This gear takes a servo motor's torque and speed, up to 24 N m and 4000 rpm with frequent reversals, to the large wheel of a robot's base joint. The wheel has 118 spur teeth of module 1.5 and 20° pressure angle, is 14 mm wide, and its axis lies 114 mm from the motor's. The motor shaft is 22 mm in diameter and 55 mm long, with an 8 mm key whose top is 14 mm from the axis. Measured back from the shaft's end, the wheel lies between 1 and 15 mm. Motor and gear go in together through a 58 mm hole. The gears run in grease, and 400 arms a year each need one.

The centre distance gives the tooth count: 2 × 114 / 1.5 − 118 = 34. The outside is then 54 mm, which passes the 58 mm hole with 2 mm all round.

At the 25.5 mm pitch radius, 24 N m is 940 N on the teeth. The load is modest, but it reverses all day, so I use 42CrMo4, hob the teeth and harden them by induction. The bore is ground afterwards, to remove what the hardening moved.

The teeth are 16 mm wide and cover the wheel with 1 mm to spare on each side. Behind them a hub 44 mm in diameter brings the length to 34 mm. It is smaller than the 47 mm root circle, so the hob runs out freely.

The keyway goes right through, so it can be broached. An M6 set screw in the hub bears on the key through 7.7 mm of metal and keeps the gear from creeping along the shaft.

CAD program (build123d, mm):

```python
"""J1 pinion."""

import math
from typing import NamedTuple
from build123d import *

FLOOR = Location()
LEAD_IN = 0.5
PITCH = {3: 0.5, 4: 0.7, 5: 0.8, 6: 1, 8: 1.25, 10: 1.5, 12: 1.75}
WAY = {"+X": (1, 0, 0), "-X": (-1, 0, 0), "+Y": (0, 1, 0), "-Y": (0, -1, 0), "+Z": (0, 0, 1), "-Z": (0, 0, -1)}
SUB = Mode.SUBTRACT


def polar(radius, angle, centre=(0, 0)):
    return centre[0] + radius * math.cos(math.radians(angle)), centre[1] + radius * math.sin(math.radians(angle))


def circle_of(count, diameter, start=0.0, centre=(0, 0)):
    return [polar(diameter / 2, start + 360 * k / count, centre) for k in range(count)]


def span(u0, u1, v0, v1):
    return [(u0, v0), (u1, v0), (u1, v1), (u0, v1)]


def spot(way, level, at=(0, 0)):
    """A point on a plane across an axis; at is (y, z), (x, z) or (x, y)."""
    return Vector(*at[:"XYZ".index(way[1])], level, *at["XYZ".index(way[1]):])


def side(y):
    """A sketch plane in x and z."""
    return Plane.XZ.offset(-y)


def point_in(frame, point):
    return Vector(*(round(v, 6) for v in (frame * Pos(point)).position))


def way_in(frame, way):
    return Vector(*(round(v, 9) for v in (frame * Pos(way)).position - frame.position))


def outline(plane, points, radius=0.0):
    with BuildSketch(plane) as sketch:
        with BuildLine():
            Polyline(*points, close=True)
        make_face()
        if radius:
            fillet(sketch.vertices(), radius)
    return sketch.sketch


def prism(way, start, end, points, radius=0.0, mode=Mode.ADD):
    plane = {"X": Plane.YZ.offset(start), "Y": side(start), "Z": Plane.XY.offset(start)}[way]
    extrude(outline(plane, points, radius), amount=abs(end - start), dir=Vector(WAY["+" + way]) * math.copysign(1, end - start), mode=mode)


def spun(points):
    """A solid about z through (radius, z)."""
    with BuildPart() as part:
        revolve(outline(Plane.XZ, points), Axis.Z)
    return part.part


class Round(NamedTuple):
    """A stepped round piece about z: (diameter, up to z) outside and inside, with its edges chamfered."""
    start: float
    outside: list
    inside: list = ()
    edge: float = LEAD_IN

    def wall(self, steps, sign):
        points, z = [], self.start
        for k, (d, to) in enumerate(steps):
            r, below, above = d / 2, steps[k - 1][0] / 2 if k else None, steps[k + 1][0] / 2 if k + 1 < len(steps) else None
            low, high = (0 if not d else self.edge if other is None else max(min(self.edge, sign * (r - other) / 2), 0) for other in (below, above))
            points += [(r - sign * low, z), (r, z + low)] if low else [(r, z)]
            points += [(r, to - high), (r - sign * high, to)] if high else [(r, to)]
            z = to
        return points

    def turn(self):
        inside = self.wall(self.inside or [(0, self.outside[-1][1])], -1)
        revolve(outline(Plane.XZ, self.wall(self.outside, 1) + inside[::-1]), Axis.Z)


class Holes(NamedTuple):
    """Holes from the points at, against out. kind: drill, blind, ream, tap or tap through; seat: (diameter, height) of a counterbore above."""
    name: str
    at: list
    out: Vector
    d: float
    depth: float
    kind: str = "drill"
    seat: tuple = ()
    fine: float = 0

    @property
    def pitch(self):
        return self.fine or PITCH[self.d]

    @property
    def core(self):
        return round(self.d - self.pitch + 0.001, 1)

    @property
    def drilled(self):
        return self.depth + 2.5 * self.pitch

    def within(self, place, frame=FLOOR):
        move = place.inverse() * frame
        return self._replace(at=[point_in(move, p) for p in self.at], out=way_in(move, self.out))

    def threads(self):
        return [{"male": False, "d": self.d, "pitch": self.pitch, "from": list(p), "to": list(p - self.out * self.depth)} for p in self.at]

    def cut(self):
        r, over = self.d / 2, self.seat[1] if self.seat else 0.2
        top = [(0, over), (self.seat[0] / 2, over), (self.seat[0] / 2, 0), (r, 0)] if self.seat else [(0, over), (r, over)]
        if self.kind == "tap":
            tip = [(self.core / 2, -self.depth), (self.core / 2, -self.drilled), (0, -self.drilled - 0.18 * self.core)]
        elif self.kind == "ream":
            tip = [(r - 0.1, -self.depth), (r - 0.1, -self.depth - 1), (0, -self.depth - 1 - 0.18 * self.d)]
        else:
            tip = [(0, -self.depth - 0.18 * self.d * (self.kind == "blind"))]
        tool = spun([*top, (r, -self.depth), *tip])
        with Locations(*(Plane(p, z_dir=self.out) for p in self.at)):
            add(tool, mode=SUB)


def holes(name, way, level, points, d, depth, kind="drill", seat=(), fine=0):
    return Holes(name, [spot(way, level, p) for p in points], Vector(WAY[way]), d, depth, kind, seat, fine)


def machine(cuts):
    for each in cuts:
        each.cut()


class Motor(NamedTuple):
    """AC servo motor; z = 0 is the flange, and the shaft points to +z."""
    frame: float
    length: float
    flange: float
    pilot: float
    pilot_high: float
    circle: float
    screw: int
    shaft: float
    shaft_long: float
    key: float
    key_top: float
    cap: float = 0  # a round encoder cap

    def bolts(self, centre):
        return circle_of(4, self.circle, 45, centre)

    @property
    def brake_at(self):
        return -round(0.6 * self.length)

    @property
    def encoder_at(self):
        return -round(0.8 * self.length)


MOTOR_3KW = Motor(130, 191, 12, 110, 5, 145, 8, 22, 55, 8, 14)
MODULE = 1.5
PINION_TEETH = 34
BACKLASH = 0.1
PINION_WIDE = 16
PINION = Round(0, [(MODULE * (PINION_TEETH + 2), PINION_WIDE), (44, 34)], [(MOTOR_3KW.shaft, 34)])
KEYWAY_PLAY = 0.3
PINION_SET = 25


def pinion_cuts():
    return [holes("Set screw", "+X", PINION.outside[1][0] / 2, [(0, PINION_SET)], 6, 9, "tap through")]


def tooth_gap(teeth, tip, backlash):
    """Half of the gap between two involute teeth, from the root outward, as (radius, angle from the gap's middle)."""
    pitch = MODULE * teeth / 2
    base = pitch * math.cos(math.radians(20))
    involute = lambda r: math.sqrt(max((r / base) ** 2 - 1, 0)) - math.acos(min(base / r, 1))
    half = lambda r: math.degrees((math.pi * MODULE / 4 + backlash / 2) / pitch + involute(r) - involute(pitch))
    root, foot = pitch - 1.25 * MODULE, pitch - MODULE
    return [(root, half(foot) - math.degrees(0.3 * MODULE / root)), *((r, half(r)) for r in (foot, pitch, pitch + tip))]


def cut_teeth(teeth, wide):
    """Spur teeth; one tooth stands on +x."""
    flank = tooth_gap(teeth, MODULE + 0.5, BACKLASH)
    with BuildSketch() as gap:
        with BuildLine():
            for a in (1, -1):
                ThreePointArc(*(polar(r, a * t) for r, t in flank[1:]))
                Line(*(polar(r, a * t) for r, t in flank[:2]))
            for r, t in (flank[0], flank[-1]):
                Line(polar(r, t), polar(r, -t))
        make_face()
    with BuildSketch() as gaps:
        with PolarLocations(0, teeth, 180 / teeth):
            add(gap.sketch)
    extrude(gaps.sketch, amount=wide, mode=SUB)


def cut_keyway(motor, start, end):
    prism("Z", start, end, span(0, motor.key_top + KEYWAY_PLAY, -motor.key / 2, motor.key / 2), mode=SUB)


with BuildPart() as pinion:
    PINION.turn()
    cut_keyway(MOTOR_3KW, 0, PINION.outside[-1][1])
    machine(pinion_cuts())
    cut_teeth(PINION_TEETH, PINION_WIDE)

result = pinion.part
```
